- Purpose: passive link of a gripper's parallelogram; two of these, side by side, keep one finger from tilting.
- Datum: lower hinge line, along Y; the upper one is parallel to it at Z = 50 mm.
- One polyurethane leaf at each end, 5 mm wide, centred on Y = 0. Shoulders 3 mm from the hinge line, 3.8 mm thick; then a tab 4 mm wide with a 1.6 mm neck and a 2.6 mm bead centred 6 mm from the line. Leaves enter from the −Y side and must be replaceable without glue.
- Force: up to 28 N along the bar, in compression.
- With the finger fully open, the neighbouring link's face comes within 6.6 mm of this bar's centre line.
- Dry lab, 40 a year.

Twenty-eight newtons along a 50 mm link is little: even across a socket's bead, where about 15 mm² remain, it is 1.9 MPa. The leaf sockets set the size, not strength. A half thickness of 2.5 mm also leaves 4.1 mm to the neighbouring link when the finger is open.

The bar is printed in PA12, because each end needs an undercut socket too small for a cutter to reach simply. The socket is 0.1 mm tighter than neck and bead, and ends in a 1 mm wall on the +Y side that stops the tab. At the entry an extra 0.8 mm lip narrows the bead's way to 2 mm, so the leaf snaps past and stays.

Between the sockets that lip is cut away, leaving the plain 5 mm bar. Both ends taper to 3.8 mm to meet the leaves' shoulders. The bar is the same at both ends.

The model, in FreeCAD:

```python
"""Outer bar."""

import math

import FreeCAD as App
import Part
from FreeCAD import Vector

ROCKER = 50  # hinge to hinge
BAR = 5
BAR_TIP = 3.8
BAR_TAPER = 3
LEAF_T, LEAF_WEB, LEAF_R, LEAF_SEATS = 1.3, 4.4, 0.8, 6  # pieces of their own, since a sintered web of 0.8 would crack at 70 degrees
NECK_T, BEAD_D, BEAD_AT, TAB_W = 1.6, 2.6, 6, 4  # a leaf's keyed tabs
TAB_GRIP, BARB, LIP_T = 0.1, 0.3, 0.8  # their sockets are tight, blind outboard and barbed at the mouth
PLAY = 0.3  # between printed faces
LEAD_IN = 0.4
LEAF_L = 2 * BEAD_AT + BEAD_D


def leaf_outline(neck=NECK_T, bead=BEAD_D):
    """A web between two shoulders, with a beaded tab at each end."""
    web, tip, inner, seat = LEAF_T / 2, BAR_TIP / 2, LEAF_WEB / 2, LEAF_SEATS / 2
    r = LEAF_R
    mid = r * (1 - math.sqrt(0.5))
    # the fillet between neck and bead touches both
    x = neck / 2 + r
    angle = math.acos(x / (bead / 2 + r))
    z = BEAD_AT - (bead / 2 + r) * math.sin(angle)
    touch = (x - r * math.cos(angle), z + r * math.sin(angle))
    quarter = [
        [(web, 0), (web, inner - r)],
        [(web, inner - r), (web + mid, inner - mid), (web + r, inner)],
        [(web + r, inner), (tip, inner)],
        [(tip, inner), (tip, seat)],
        [(tip, seat), (x, seat)],
        [(x, seat), (neck / 2 + mid, seat + mid), (neck / 2, seat + r)],
        [(neck / 2, seat + r), (neck / 2, z)],
        [(neck / 2, z), (x - r * math.cos(angle / 2), z + r * math.sin(angle / 2)), touch],
    ]
    half = quarter + [[touch, (0, BEAD_AT + bead / 2), (-touch[0], touch[1])]]
    half += [[(-px, pz) for px, pz in points[::-1]] for points in quarter[::-1]]
    edges = []
    for turn in (1, -1):
        for points in half:
            points = [Vector(turn * px, 0, turn * pz) for px, pz in points]
            curve = Part.Arc(*points) if len(points) == 3 else Part.LineSegment(*points)
            edges.append(curve.toShape())
    return Part.Face(Part.Wire(edges))


def leaf_socket():
    """Room for one leaf on both sides of its hinge; the leaf is pushed in toward +Y."""
    inboard, throat = -BAR / 2, BEAD_D - 2 * BARB
    mouth = inboard - LIP_T
    tabs, barbs = [
        leaf_outline(NECK_T - TAB_GRIP, bead).translated(Vector(0, inboard, 0))
        for bead in (BEAD_D - TAB_GRIP, throat)
    ]
    parts = [barbs.extrude(Vector(0, -LIP_T, 0))]
    for width, depth, height, y in (
        (BAR_TIP + PLAY, BAR + 2 * LIP_T, LEAF_SEATS, mouth),
        (BAR_TIP + PLAY, BAR + PLAY, LEAF_SEATS, mouth - BAR - PLAY),
        (BEAD_D + 2 * PLAY, BAR + PLAY, LEAF_L + 2 * PLAY, mouth - BAR - PLAY),
    ):
        parts.append(Part.makeBox(width, depth, height, Vector(-width / 2, y, -height / 2)))
    for z in (-BEAD_AT, BEAD_AT):
        parts.append(Part.makeCone(throat / 2 + LEAD_IN, throat / 2, LEAD_IN, Vector(0, mouth, z), Vector(0, 1, 0)))
    return tabs.extrude(Vector(0, TAB_W, 0)).multiFuse(parts).removeSplitter()


def bar_outline():
    """A rocker bar between its leaves' shoulders, tapered at both ends."""
    start, end = LEAF_SEATS / 2, ROCKER - LEAF_SEATS / 2
    half = [(BAR_TIP / 2, start), (BAR / 2, start + BAR_TAPER), (BAR / 2, end - BAR_TAPER), (BAR_TIP / 2, end)]
    points = half + [(-x, z) for x, z in half[::-1]] + half[:1]
    return Part.Face(Part.makePolygon([Vector(x, BAR / 2, z) for x, z in points]))


outline, socket = bar_outline(), leaf_socket()
bar = outline.extrude(Vector(0, -(BAR + LIP_T), 0))
# leaves a lip at each socket's mouth
gap = ROCKER - LEAF_L - BAR_TAPER
bar = bar.cut(Part.makeBox(BAR, LIP_T, gap, Vector(-BAR / 2, -BAR / 2 - LIP_T, (ROCKER - gap) / 2)))
for z in (0, ROCKER):
    bar = bar.cut(socket.translated(Vector(0, 0, z)))

result = bar.removeSplitter()
Part.show(result)
```
